- A guard for the 120 mm cooling fans of an unmanned helicopter.
- Fan: 120 mm square frame, 115 mm bore, with M4 screws on a 105 mm square. The same screws hold the guard.
- The impeller's hub runs 1 mm below the frame's face.
- A 12 mm finger must not get through.
- At least half of the bore must stay open to the air.
- Room: 130 mm square.
- It sits in rain and rotor wash.
- 25 a year, with no money for tooling.

Without tooling, a bought-in stamping or moulding is out, and a laser cuts mesh, outline and screw holes in one go. Sheet of 5052 withstands the weather and is painted black after tumbling.

The openings are hexagons of 8 mm across flats, so a 12 mm finger stays out. At a pitch of 9.6 mm the bars between them are 1.6 mm wide, about as wide as the sheet is thick. There are 121 openings of 55 mm² each: 6,700 mm², or 65% of the bore.

The sheet is 1.5 mm thick because the impeller is so near. A push of 10 N in the middle would bend a plain disc of that size by under 0.1 mm. The mesh is several times softer and still keeps clear.

At 122 mm square it covers the fan's edge by 1 mm all round.

CAD program (FreeCAD, mm):

```python
"""Fan grille."""

import math
import FreeCAD as App
import Part
from FreeCAD import Vector

CLEAR = {3: 3.4, 4: 4.5, 5: 5.5, 6: 6.6, 8: 9}
FAN = 120
FAN_HOLES = 105
FAN_BORE = 115
GRILLE = 1.5
MESH = 8
MESH_PITCH = 9.6


def sin(angle):
    return math.sin(math.radians(angle))


def grid(dx, dy, x=0, y=0):
    """The corners of a dx by dy pattern about (x, y); two holes if one pitch is 0."""
    return sorted({(x + i * dx / 2, y + j * dy / 2) for i in (-1, 1) for j in (-1, 1)})


def mesh_spots():
    """The middles of the hexagonal openings that fill a fan's bore and stop a finger."""
    spots = [(MESH_PITCH * (i + j / 2), MESH_PITCH * j * sin(60)) for i in range(-8, 9) for j in range(-8, 9)]
    return [p for p in spots if math.hypot(*p) < (FAN_BORE - MESH) / 2]


def fan_openings():
    radius = MESH / 2 / sin(60)
    corners = [Vector(radius * sin(a), radius * sin(a + 90), 0) for a in range(0, 360, 60)]
    opening = Part.Face(Part.makePolygon(corners + corners[:1])).extrude(Vector(0, 0, GRILLE))
    holes = [Part.makeCylinder(CLEAR[4] / 2, GRILLE, Vector(x, y, 0)) for x, y in grid(FAN_HOLES, FAN_HOLES)]
    return [opening.translated(Vector(x, y, 0)) for x, y in mesh_spots()] + holes


def make_fan_grille():
    side = FAN + 2
    grille = Part.makeBox(side, side, GRILLE, Vector(-side / 2, -side / 2, 0))
    grille = grille.makeFillet(6, [e for e in grille.Edges if e.BoundBox.ZLength > GRILLE / 2])
    return grille.cut(fan_openings())


result = make_fan_grille()
Part.show(result)
```
